Each radiator and the oil filter hang on shut-off valves, so that they can be taken away with the tank full. I need the face that such a valve bolts to.

Behind it is a pipe, 88.9 mm outside and 80.9 mm inside, which ends 43 mm from the tank wall. In front is the valve: 150 mm square, 46 mm thick, then a 15 mm radiator flange. Four M16 × 80 bolts on a 160 mm circle, at the corners, come through both from the radiator's side. Two captive M8 screws, 63 mm either side of centre, stand 13 mm out of the valve's back and hold it while the radiator is off. The valve's rubber lip seals inside a 106 mm circle.

A full radiator weighs about 320 kg, centred 500 mm out, on two valves 1,380 mm apart: 3.1 × 0.5/1.38 = 1.1 kN of pull on the upper one. Ten per transformer, 1,000 a year.

The seat is a 150 mm square of 20 mm S235 plate, the valve's own outline, with 10 mm corner radii. It is cut to shape, then tapped. S235 welds readily to the pipe, and the load is small: 1.1 kN over four M16 threads.

Thickness comes from the bolts. Of their 80 mm, 46 + 15 are used up in valve and flange, which leaves 19 mm in the thread. A 20 mm plate takes all of it. Tapping the plate also saves reaching nuts in the 43 mm behind it.

The centre hole is 80.9 mm, so the oil meets no step at the pipe. The M8 threads start 59 mm from the centre and the M16 threads 72 mm. Both are outside the lip's 53 mm radius and the pipe's 44 mm, so all six can run right through the plate without opening a way for the oil.

CAD program (CadQuery, mm):

```python
"""Valve seat."""

from math import cos, radians, sin
import cadquery as cq

DN80_BORE = 80.9
SQUARE = 150
SQUARE_PCD = 160
SEAT_T = 20
VALVE_SCREW_XYS = [(-63, 0), (63, 0)]


def polar(r, angle):
    return r * cos(radians(angle)), r * sin(radians(angle))


def circle_of(count, pcd, start=None):
    """Points on a pitch circle, astride the axes unless a start angle is given."""
    return [polar(pcd / 2, (180 / count if start is None else start) + k * 360 / count) for k in range(count)]


SQUARE_HOLES = circle_of(4, SQUARE_PCD)


def make_valve_seat():
    # radiator seat
    return (
        cq.Workplane("XY")
        .box(SQUARE, SQUARE, SEAT_T, centered=(True, True, False))
        .edges("|Z")
        .fillet(10)
        .faces(">Z")
        .workplane(origin=(0, 0, SEAT_T))
        .hole(DN80_BORE)
        .pushPoints(SQUARE_HOLES)
        .hole(16)
        .faces(">Z")
        .workplane(origin=(0, 0, SEAT_T))
        .pushPoints(VALVE_SCREW_XYS)
        .hole(8)
    )


result = make_valve_seat()
```
